This rod links a motor crank to the rocker that raises the AGV's deck, 300 a year.

In side view, measured back from the axle and up from the floor, the crank turns about (95, 108) with a throw of 32 mm. The rocker's eye moves from (263.6, 60.2) with the deck down to (203.2, 76.3) with it up. The crank must come close to its dead centres at both ends.

At the crank the rod holds a spherical bearing, whose outer ring is 35 mm across and 12 wide. It must sit midway in the rod's thickness. At the rocker a 20 mm pin runs in a pressed-in dry bush, 23 mm outside and 15 long, between cheeks 16.2 apart.

The rod pulls with up to 4.4 kN. No one will grease it.

The eye lies 175.3 mm from the crank's axis with the deck down and 112.8 with it up. Half their sum gives the rod's length, 144 mm between centres. Half their difference is 31.2 mm, just inside the 32 mm throw, so both ends fall near dead centre.

The rod is a 15 mm C45 plate, the length of the bush, which leaves 0.6 mm to each cheek. The outline is two circles, of radius 28 and 20, joined by tangents.

The bearing's seat is bored to 34.97 for a press fit and stops 1.5 mm short of the far face. The ring presses against that shoulder, in the middle of the thickness.

Strength is no issue: the small eye's (40 - 23) x 15 mm carries 4.4 kN at 17 MPa. The walls round the bores set the size. It is laser-cut, then both eyes are finished in one set-up, to keep them parallel.

CAD program (build123d, mm):

```python
"""Drive rod, lying flat: the crank's eye is centred on the origin, the rocker's eye lies on +x."""

from functools import cache
from math import acos, cos, degrees, radians, sin
from build123d import *

def polar(r, angle, about=(0, 0)):
    return about[0] + r * cos(radians(angle)), about[1] + r * sin(radians(angle))


DRIVE_ROD = 144
EYE_R = 20
LINK_T = 15
WRAP_D = 23
BALL_RING_W = 12
BIG_END_R = 28
BALL_FIT = 34.97  # its seat in the drive rod, a press fit for the ISO 12240 ring
LEAD_IN = 0.5


def outline(*corners):
    """A polygon; a corner's third number is its radius."""
    with BuildSketch() as s:
        Polygon(*[c[:2] for c in corners], align=None)
        for x, y, r in (c for c in corners if len(c) > 2 and c[2]):
            fillet(s.vertices().sort_by_distance((x, y, 0))[0], r)
    return s.sketch


def lever(length, r0, r1):
    """Two circles, at the origin and at (length, 0), and their common tangents."""
    a = degrees(acos((r0 - r1) / length))
    with BuildSketch() as s:
        with BuildLine():
            hub = ThreePointArc(polar(r0, a), (-r0, 0), polar(r0, -a))
            eye = ThreePointArc(polar(r1, -a, (length, 0)), (length + r1, 0), polar(r1, a, (length, 0)))
            Line(hub @ 1, eye @ 0)
            Line(eye @ 1, hub @ 0)
        make_face()
    return s.sketch


def half_section(*profile):
    """A turned profile of (radius, z) points, ready to revolve about z."""
    return Plane.XZ * outline(*profile)


@cache
def cutter(*profile):
    with BuildPart() as p:
        revolve(half_section(*profile), Axis.Z)
    return p.part


def holes(points, d, plane=Plane.XY, depth=None):
    with Locations(plane), Locations(*points):
        Hole(d / 2, depth)


def sunk_holes(points, d, mouth, plane, depth=60):
    """Holes with a 90 degree countersink or lead-in of diameter mouth, drilled into the plane."""
    tool = cutter((0, 0), (mouth / 2, 0), (d / 2, (d - mouth) / 2), (d / 2, -depth), (0, -depth))
    with Locations(plane), Locations(*points):
        add(tool, mode=Mode.SUBTRACT)


def bores(points, d, plane, depth=60):
    sunk_holes(points, d, d + 2 * LEAD_IN, plane, depth)


def top(z):
    return Plane.XY.offset(z)


BALL_SEAT, BALL_SHOULDER_D = (LINK_T + BALL_RING_W) / 2, 32

with BuildPart() as p:
    extrude(lever(DRIVE_ROD, BIG_END_R, EYE_R), LINK_T)
    holes([(0, 0)], BALL_SHOULDER_D)
    bores([(0, 0)], BALL_FIT, top(LINK_T), BALL_SEAT)
    bores([(DRIVE_ROD, 0)], WRAP_D, top(LINK_T))

result = p.part
```
